- Seals the lid of an upright control box on an outdoor tracked carrier against rain, mud and a garden hose.
- Datum: the middle of the box, which is 350 × 120 mm over the outside of its walls.
- A flange turned out from the walls, at least 24 mm wide, runs along each of the four sides of the opening. The lid above it is flat and 398 × 168 mm.
- Ten M6 screws pull the lid down: at x ±50 and ±150 with y ±75, and at x ±190 with y 0.
- Each screw passes through a steel spacer, 10 mm across and 2 mm high, which sets the gap between flange and lid.
- The flange is open at its four corners, outward of x ±171 and y ±56. Sealant fills each corner to a radius of 12 mm about that point, level with the flange but for slight unevenness.
- The lid is opened for service and closed again.
- 100 a year.

The spacers fix the gap at 2 mm, so the gasket's free thickness sets how hard it seals. I use closed-cell EPDM foam, 3 mm thick, which is squeezed by a third. It follows the uneven corners without bowing the lid between screws 100 mm apart. Closed cells don't soak up water, and EPDM stands weather.

It is one flat frame, 398 × 168 mm outside and 350 × 120 inside, so it covers the flange out to the lid's edge and has no joints to leak. At the corners it seals on the sealant alone, over a width of 8 mm, so the sealant must cure level with the flange before the lid goes on.

Ten 10 mm holes fit round the spacers. They leave 10 mm of unbroken foam between each hole and the frame's inner edge, so water that creeps in along a screw still meets a seal.

The frame is cut from sheet by laser. At 100 a year a cutting die would not pay.

The part in FreeCAD (millimetres):

```python
"""Box gasket."""

import FreeCAD as App
import Part
from FreeCAD import Vector

TRAY_L = 350
TRAY_W = 120
TRAY_LIP = 24
GASKET_T = 3
SPACER_D = 10
SCREW_OUT = 15
LID_SCREWS = [(x, y * (TRAY_W / 2 + SCREW_OUT)) for x in (-150, -50, 50, 150) for y in (-1, 1)] + [(x * (TRAY_L / 2 + SCREW_OUT), 0) for x in (-1, 1)]


def rounded_plate(length, width, radius):
    """Plate of the gasket's thickness, centred on the origin, with rounded corners."""
    plate = Part.makeBox(length, width, GASKET_T, Vector(-length / 2, -width / 2, 0))
    corners = [e for e in plate.Edges if e.BoundBox.ZLength > GASKET_T / 2]
    return plate.makeFillet(radius, corners)


outer = rounded_plate(TRAY_L + 2 * TRAY_LIP, TRAY_W + 2 * TRAY_LIP, 10)
opening = rounded_plate(TRAY_L, TRAY_W, 4)
holes = [Part.makeCylinder(SPACER_D / 2, GASKET_T, Vector(x, y, 0)) for x, y in LID_SCREWS]
gasket = outer.cut([opening] + holes)

result = gasket
Part.show(result)
```
